- Carries the flight electronics under the cargo floor of a drone, on soft mounts.
- Datum: tray centre, x across the body. Four gel mounts with M3 studs stand at x ±135, y ±36 mm.
- A 140 x 100 mm circuit board sits on M3 spacers at x -120 and +10, y ±45 mm.
- Taped down beside it: autopilot 95 x 44 mm, radio 70 x 38 mm, receiver 30 x 50 mm.
- The loaded tray must leave through an opening 300 mm wide and 123 mm high.
- Rotors shake it at about 60 Hz and above.
- Five a year.

The opening allows 300 mm, so the tray is 290 mm wide and 110 mm deep. That holds the board at one end and the three taped units at the other.

A flat 1 mm sheet would flex over the 270 mm between mounts, and the autopilot's gyros would feel it. The two long edges are therefore bent up to 14 mm, which makes a channel. The ends stay open for the leads.

Laser-cut 5052-H32 takes the 1 mm inside bend, and all eight 3.4 mm holes are cut in the same pass as the outline, so board and mounts line up. Under the board, which stands on its own spacers, a 110 x 70 mm window takes out about 20 g.

The part in CadQuery (millimetres):

```python
"""Avionics tray. A stiff channel on four dampers, for the autopilot, radios and distribution board"""

import cadquery as cq

M3_HOLE = 3.4
PLATE = 1
BEND_R = 1
TRAY_SIZE = (290, 110)
TRAY_FLANGE = 14
DAMPER_X = 135
DAMPER_Y = 36
POWER_BOARD_HOLES = (130, 90)
POWER_BOARD_X = -55
UP = (True, True, False)

# channel with both long edges bent up
inside = (
    cq.Workplane("XY", origin=(0, 0, PLATE))
    .box(TRAY_SIZE[0], TRAY_SIZE[1] - 2 * PLATE, TRAY_FLANGE, centered=UP)
    .faces("<Z")
    .edges("|X")
    .fillet(BEND_R)
)
tray = (
    cq.Workplane("XY")
    .box(*TRAY_SIZE, TRAY_FLANGE, centered=UP)
    .faces("<Z")
    .edges("|X")
    .fillet(BEND_R + PLATE)
    .cut(inside)
)

damper_holes = (
    cq.Workplane("XY")
    .rect(2 * DAMPER_X, 2 * DAMPER_Y, forConstruction=True)
    .vertices()
    .circle(M3_HOLE / 2)
    .extrude(PLATE)
)
power_board_holes = (
    cq.Workplane("XY", origin=(POWER_BOARD_X, 0, 0))
    .rect(*POWER_BOARD_HOLES, forConstruction=True)
    .vertices()
    .circle(M3_HOLE / 2)
    .extrude(PLATE)
)
window = (
    cq.Workplane("XY", origin=(POWER_BOARD_X, 0, 0))
    .box(110, 70, PLATE, centered=UP)
    .edges("|Z")
    .fillet(12)
)

result = tray.cut(damper_holes).cut(power_board_holes).cut(window)
```
